This is the body of a robot's wrist, 2,000 a year. Datum: the crossing of bend axis (x) and roll axis (z, tool downward).

- Two prongs hold it, inner faces at x = ±39, ends rounded to 57 mm about the bend axis. Keep y within ±56.
- Bend drive: a 64 mm disc seats at x = +27 and turns the wrist with up to 39 N m. Fasteners reach the seat only through a 30 mm well in the disc's middle. The drive's 72 mm body stands out of the prong to x = 36.
- Roll reducer, from below: seat at z = -60, 90 mm flange, 66 mm spigot, six M3 on 81 mm. Its input bearing, 44 mm outside, spans z = -46 to -41.
- Gears, module 1: 33 teeth on the bend axis and 21 teeth at z = -27, both between x = -23 and -28.5. The smaller one's shaft runs on to an 11 mm bearing that starts at x = -11.6, and drives a bevel wheel, 41 mm across, that turns on the roll axis between z = -41 and -34. A separate lid closes this side at x = -29 and carries the journal that turns in the prong there; two 4 mm pins and eight M3 on 91 mm hold it.
- Two 4 mm air tubes pass down the roll axis, inside a steel tube that keeps the oil from them. It is pressed in from above: 21 mm across from z = -29 to -20.5, with a 22.8 mm head on top.

The gears run in oil, with coolant outside. The flange, 73 mm down, takes 210 N.

One piece has to hold reducer, gears and bend drive in line and keep oil in, so I cast it in A356 in a metal die. A sand core forms the hollow round the roll axis, and the casting is heat treated.

The reducer's 66 mm spigot bore and the 44 mm bearing bore are both machined from below, so they share one axis. On the gear side a 79 mm recess, 7 mm deep, takes both gears: the idler's tips reach 38.5 mm from the bend axis and the recess 39.5 mm.

The drive disc sits in a 64 mm H7 bore. Eight M4 on a 22 mm circle fasten it, because their heads then just fit the 30 mm well. Friction carries 8 × 4.5 kN × 0.15 × 11 mm = 59 N m, and two 4 mm pins clock it.

The walls on both sides of the roll axis are milled flat inside, at x = -19 and 21, down to z = -11. Round the axis the top is cast lower, at z = -19, which leaves the way open for the air tubes. Filler and drain threads are at the back.

The part in CadQuery (millimetres):

```python
"""Wrist housing."""

import math
import cadquery as cq

CENTRE = (0, 0)


def polar(r, angle, at=CENTRE):
    return at[0] + r * math.cos(math.radians(angle)), at[1] + r * math.sin(math.radians(angle))


def ring(d, n, at=CENTRE, start=None):
    """A bolt circle, which straddles the first axis unless a start angle is given."""
    return [polar(d / 2, (180 / n if start is None else start) + 360 * k / n, at) for k in range(n)]


DRAFT = math.tan(math.radians(2))
LEAD_IN = 0.5
PITCH = {3: 0.5, 4: 0.7, 5: 0.8, 6: 1.0, 8: 1.25, 10: 1.5}
CLEAR = {3: 3.4, 4: 4.5, 5: 5.5, 6: 6.6, 8: 9, 10: 11}
UNIT_J5 = dict(drop=12, pin=4)
UNIT_J6 = dict(od=90, pcd=81, n=6, flange=5, cover=66, top=18.5, bore=21)
BEARING_INPUT = (35, 44, 5)
INPUT_GAP = 0.5
INPUT_SHOULDER = BEARING_INPUT[1] - 2
J5_SEAT = 45
BEARING_PINION = (5, 11, 3)
WRIST_RADIUS, WRIST_HALF, WRIST_TOP, WRIST_BOTTOM = 51, 38, -19, -63
WRIST_DOME = [(0, WRIST_TOP, 0), (27, WRIST_TOP - 0.8, 7), (34, -39, 8), (WRIST_RADIUS, -46, 5)]
CHEEK_RADIUS, CHEEK_INSIDE = 37, 21
CASE_INSIDE, CASE_COVER, CASE_FLOOR, CASE_JOINT = 17, 19, 22, 29  # the gear case's faces, along -x
CASE_LEDGE = -42.5
CASE_SILL = -11
CASE_ROOM = 79
CASE_PCD = 91
CASE_SCREWS = [polar(CASE_PCD / 2, 36 * k) for k in range(6)]
LID_SCREWS = [polar(CASE_PCD / 2, 270 + side * 36) for side in (-1, 1)]  # sunk in the lid behind the prong, they clamp its lower rim
CASE_PINS = [polar(46.5, -30), polar(46.5, 210)]
DRIVE_HUB_D = 64
DRIVE_HUB_THICK = 6
CHEEK_SCREWS = ring(22, 8)
CHEEK_PINS = ring(48, 2, start=0)
J6_SEAT = -65
OIL_FILLER, OIL_DRAIN, OIL_PLUG = ((-24, 14), 47.5), ((0, -37), 32), 5  # place and seat of each plug, at the wrist's back
SPUR_TEETH = 33
IDLER_TEETH = 21
IDLER = (0, -(SPUR_TEETH + IDLER_TEETH) / 2)
PINION_NOSE = 11.6
PINION_ROOM = 14.3
CROWN_ROOM = 33.5
MESH_SHIM = 0.3  # chosen from 0.1 to 0.5: the two at the idler's ends move the pinion either way and take up its float, a third sets the crown wheel
UP = {"+X": (1, 0, 0), "-X": (-1, 0, 0), "+Y": (0, 1, 0), "-Y": (0, -1, 0), "+Z": (0, 0, 1), "-Z": (0, 0, -1)}


def spot(up, at, h):
    """The point h along `up`; `at` holds its two other coordinates, in the order x, y, z."""
    u, v = at
    w = h if up[0] == "+" else -h
    return {"X": (w, u, v), "Y": (u, w, v), "Z": (u, v, w)}[up[1]]


def facing(up, at):
    return cq.Location(cq.Plane(origin=spot(up, at, 0), xDir=spot(up, (1, 0), 0), normal=UP[up]))


def spun(up, points, profile):
    """A closed (r, h) profile revolved about `up` at each of the points."""
    solid = cq.Workplane("XZ").polyline(profile).close().revolve(360, (0, 0, 0), (0, 1, 0)).val()
    return cq.Compound.makeCompound([solid.moved(facing(up, at)) for at in points])


def block(low, high):
    """A box between the corners low and high."""
    return cq.Workplane("XY", origin=low).box(*(b - a for a, b in zip(low, high)), centered=False)


def bore(up, at, d, top, floor, fit=False):
    """A round recess; a fit is H7 and has a lead-in."""
    r = d / 2
    mouth = [(r, top - LEAD_IN), (r + LEAD_IN, top)] if fit else [(r, top)]
    return spun(up, [at], [(0, floor), (r, floor), *mouth, (0, top)])


def drilled(up, points, steps):
    """Holes of (r, h) steps from the mouth down, ending in a 140 degree drill point."""
    r, h = steps[-1]
    return spun(up, points, [(0, steps[0][1]), *steps, (0, h - r * math.tan(math.radians(20)))])


def drill(up, points, d, top, depth):
    return drilled(up, points, [(d / 2, top), (d / 2, top - depth)])


def stepped(up, points, d, top, depth, core, core_depth):
    end = top - depth
    return drilled(up, points, [(d / 2, top), (d / 2, end), (core / 2, end), (core / 2, top - core_depth)])


def tap(up, points, d, top, depth):
    return stepped(up, points, d, top, depth, round(d - PITCH[d], 1), depth + 2 * PITCH[d])


def ream(up, points, d, top, depth):
    return stepped(up, points, d, top, depth, round(d - 0.2, 1), depth + 1)


def prong(side, r, inner, outer):
    """A prong on the side -1 or 1 of the wrist, with draft both ways from the middle of its faces."""
    swell = (r + 1) * DRAFT * 0.75
    lens = [(-r - 1, inner), (0, inner - swell), (r + 1, inner), (r + 1, outer), (0, outer + swell), (-r - 1, outer)]
    wedge = cq.Workplane("XY").polyline([(side * h, y) for y, h in lens]).close().extrude(65, both=True)
    foot, foot_r = (0, -32), 28
    lean = math.degrees(math.acos((r - foot_r) / 32))
    return (
        cq.Workplane("YZ", origin=(side * 5, 0, 0))
        .moveTo(*polar(r, -90 + lean))
        .threePointArc((0, r), polar(r, -90 - lean))
        .lineTo(*polar(foot_r, -90 - lean, foot))
        .threePointArc(polar(foot_r, -90, foot), polar(foot_r, -90 + lean, foot))
        .close()
        .extrude(side * 40)
        .intersect(wedge)
    )


J5_OUTPUT = J5_SEAT - UNIT_J5["drop"]
CHEEK_SEAT = J5_OUTPUT - DRIVE_HUB_THICK
J6_FACE, J6_BEARING_AT = J6_SEAT + UNIT_J6["flange"], J6_SEAT + UNIT_J6["top"] + INPUT_GAP
CROWN_SEAT = J6_BEARING_AT + BEARING_INPUT[2]

# The outside: dome, gear case, cheek and the idler's boss
dome = cq.Sketch().polygon([*[p[:2] for p in WRIST_DOME], (WRIST_RADIUS, WRIST_BOTTOM), (0, WRIST_BOTTOM), WRIST_DOME[0][:2]])
for r, z, radius in WRIST_DOME[1:]:
    dome = dome.reset().vertices(cq.selectors.NearestToPointSelector((r, z, 0))).fillet(radius)
dome.reset()

wrist = (
    cq.Workplane("XZ")
    .placeSketch(dome)
    .revolve(360, (0, 0, 0), (0, 1, 0))
    .union(prong(-1, WRIST_RADIUS, CASE_INSIDE + 1, CASE_JOINT + 1))
    .union(prong(1, CHEEK_RADIUS, CHEEK_INSIDE - 1, WRIST_HALF + 1))
    .union(cq.Workplane(obj=spun("-X", [IDLER], [(0, 9), (12, 9.5), (15, 12), (15, 20), (0, 20)])))
)

# From below: the J6 unit, its input bearing and the crown wheel
wrist = (
    wrist
    .cut(bore("-Z", CENTRE, UNIT_J6["od"] + 1, -WRIST_BOTTOM, -J6_FACE))
    .cut(bore("-Z", CENTRE, UNIT_J6["cover"], -J6_FACE, -J6_BEARING_AT - 0.2, True))
    .cut(bore("-Z", CENTRE, BEARING_INPUT[1], -J6_BEARING_AT - 0.2, -CROWN_SEAT, True))
    .cut(bore("-Z", CENTRE, INPUT_SHOULDER, -CROWN_SEAT, CROWN_ROOM))
    .cut(bore("-Z", CENTRE, UNIT_J6["bore"], CROWN_ROOM, -WRIST_TOP - 1, True))
    .cut(tap("-Z", ring(UNIT_J6["pcd"], UNIT_J6["n"]), 3, -J6_FACE, 8))
)

# From above: the gap between the prongs
wrist = (
    wrist
    .cut(block((-CASE_COVER, -53, CASE_SILL), (CHEEK_INSIDE, 53, CASE_SILL + 63)))
    .cut(bore("+Z", CENTRE, 23, CASE_SILL, WRIST_TOP - 1.5))
)

# The cheek, which the J5 unit drives
wrist = (
    wrist
    .cut(bore("+X", CENTRE, 116, WRIST_RADIUS + 1, WRIST_HALF))
    .cut(bore("+X", CENTRE, 2 * CHEEK_RADIUS + 2, WRIST_HALF, J5_OUTPUT + 2))
    .cut(bore("+X", CENTRE, DRIVE_HUB_D, J5_OUTPUT + 2, CHEEK_SEAT, True))
    .cut(tap("+X", CHEEK_SCREWS, 4, CHEEK_SEAT, 7.5))
    .cut(ream("+X", CHEEK_PINS, UNIT_J5["pin"], CHEEK_SEAT, 7))
)

# The gear case
wrist = (
    wrist
    .cut(bore("-X", CENTRE, 116, WRIST_RADIUS + 1, WRIST_HALF))
    .cut(block((-CASE_JOINT - 10, -53, CASE_LEDGE), (-CASE_JOINT, 53, 53)))
    .cut(bore("-X", CENTRE, CASE_ROOM, CASE_JOINT, CASE_FLOOR))
    .cut(bore("-X", IDLER, 24, CASE_FLOOR, PINION_ROOM))
    .cut(bore("-X", IDLER, BEARING_PINION[1], PINION_ROOM, PINION_NOSE - MESH_SHIM, True))
    .cut(drill("-X", CASE_SCREWS, CLEAR[3], CASE_JOINT, 11))
    .cut(tap("-X", LID_SCREWS, 3, CASE_JOINT, 7.5))
    .cut(ream("-X", CASE_PINS, 4, CASE_JOINT, 6))
)

# The oil plugs
for at, seat in (OIL_FILLER, OIL_DRAIN):
    wrist = (
        wrist
        .cut(bore("+Y", at, OIL_PLUG + 1, seat + 6, seat))
        .cut(tap("+Y", [at], OIL_PLUG, seat, 8))
        .cut(drill("+Y", [at], OIL_PLUG - PITCH[OIL_PLUG], seat, 13))
    )

result = wrist
```
